The front of a 230 V control box, 250 x 80 mm outside with 6 mm corner radii, is closed by a lid that carries a push button, a lamp and a rotary switch, 97 and 51 mm left and 24 mm right of the middle, at mid-height. They are standard 22 mm devices, with 22.3 mm holes and a 3.2 mm key notch at the top, to 24.1 mm across, for a panel about 3 mm thick. Three adhesive wire mounts, 12.5 mm square, sit behind the panel, one for each device: seen from the front, 26 mm to the right of its middle and 25 mm below. A soft foam gasket, 4 mm thick and to be pressed to 2.4 mm, lies between the rims with 6 mm holes at the four 3.5 x 16 mm tapping screws, which stand at 236 x 66 mm; the closed box must keep out splashes to IP44, and 2,000 lids are made a year.

The gasket pushes back all round, but the screws hold only at the corners. A flat plate would bulge between them, so the lid is a shell about 23 mm deep, whose side walls act as beams along the 236 mm span.

It is injection-moulded in flame-retardant ABS, 3 mm thick, with 1 degree of draft. All holes lie along the pull, including the keyed ones, so the mould needs no slides and nothing is drilled.

At each screw a 6 mm collar stands 2.4 mm out of the rim. It goes through the gasket's hole and meets the box, so the foam is pressed to the same height however hard the screw is turned. The heads sit deep in 7 mm wells, which leaves about 11 mm of the 16 mm screws for the box.

Behind the panel, three seats 0.7 mm deep locate adhesive mounts for the wires.

The part in build123d (millimetres):

```python
"""Lid."""

from build123d import *

UP = (Align.CENTER, Align.CENTER, Align.MIN)
DOWN = (Align.CENTER, Align.CENTER, Align.MAX)
DRAFT = 1
FOAM_SQUEEZED = 2.4
BOX_L = 250
BOX_H = 80
BOX_WALL = 3
BOX_CORNER = 6
LID_T = 25
LID_SCREWS = (BOX_L - 14, BOX_H - 14)
SCREW_SEAT = FOAM_SQUEEZED + 2.4
GASKET_HOLE = 6
BUTTON_X, LAMP_X, SELECTOR_X, PANEL_Y, PANEL_HOLE = -97, -51, 24, 0, 22.3  # IEC 60947-5-1, 22 mm
KEY_W, KEY_ACROSS = 3.2, 24.1  # the hole's notch
MOUNT_W = 12.5
MOUNT_SEAT = 0.7
MOUNT_PLAY = 0.3
LID_MOUNT = (26, -25)  # from each panel device; these hold the 12 V wires in the lid


def turned(*outline):
    """A round body from its (r, z) outline."""
    with BuildPart() as body:
        with BuildSketch(Plane.XZ):
            Polygon(*outline, align=None)
        revolve(axis=Axis.Z)
    return body.part


LID_SEATS = [Pos(x, PANEL_Y, LID_T) * Location((*LID_MOUNT, MOUNT_SEAT - BOX_WALL), (180, 0, 0)) for x in (SELECTOR_X, LAMP_X, BUTTON_X)]


def box_room(depth):
    """What the box and its lid leave free between their walls and corner posts, from z = 0 downward."""
    with BuildPart() as room:
        with BuildSketch() as plan:
            Rectangle(BOX_L - 2 * BOX_WALL, BOX_H - 2 * BOX_WALL)
            with GridLocations(BOX_L, BOX_H, 2, 2):
                RectangleRounded(24, 24, 5, mode=Mode.SUBTRACT)
        extrude(amount=-depth, taper=DRAFT)
    return room.part


def mount_recess():
    with BuildPart() as recess:
        with BuildSketch():
            Rectangle(MOUNT_W + MOUNT_PLAY, MOUNT_W + MOUNT_PLAY)
        extrude(amount=2 * MOUNT_SEAT, taper=-20)
    return recess.part


with BuildPart() as lid:
    with BuildSketch(Plane.XY.offset(FOAM_SQUEEZED)):
        RectangleRounded(BOX_L, BOX_H, BOX_CORNER)
    extrude(amount=LID_T - FOAM_SQUEEZED, taper=DRAFT)
    fillet(lid.faces().sort_by(Axis.Z)[-1].edges(), 2)
    with Locations(Location((0, 0, FOAM_SQUEEZED), (180, 0, 0))):
        add(box_room(LID_T - FOAM_SQUEEZED - BOX_WALL), mode=Mode.SUBTRACT)
    with GridLocations(*LID_SCREWS, 2, 2):
        Cylinder(GASKET_HOLE / 2, FOAM_SQUEEZED, align=UP)  # collars limit the gasket's squeeze
        add(turned((0, 0), (1.8, 0), (1.9, SCREW_SEAT), (3.5, SCREW_SEAT), (3.8, LID_T), (0, LID_T)), mode=Mode.SUBTRACT)
    with Locations([(x, PANEL_Y, LID_T) for x in (BUTTON_X, LAMP_X, SELECTOR_X)]):
        Cylinder(PANEL_HOLE / 2, BOX_WALL, align=DOWN, mode=Mode.SUBTRACT)
        Box(KEY_W, KEY_ACROSS - PANEL_HOLE / 2, BOX_WALL, align=(Align.CENTER, Align.MIN, Align.MAX), mode=Mode.SUBTRACT)
    with Locations(LID_SEATS):
        add(mount_recess(), mode=Mode.SUBTRACT)

result = lid.part
```
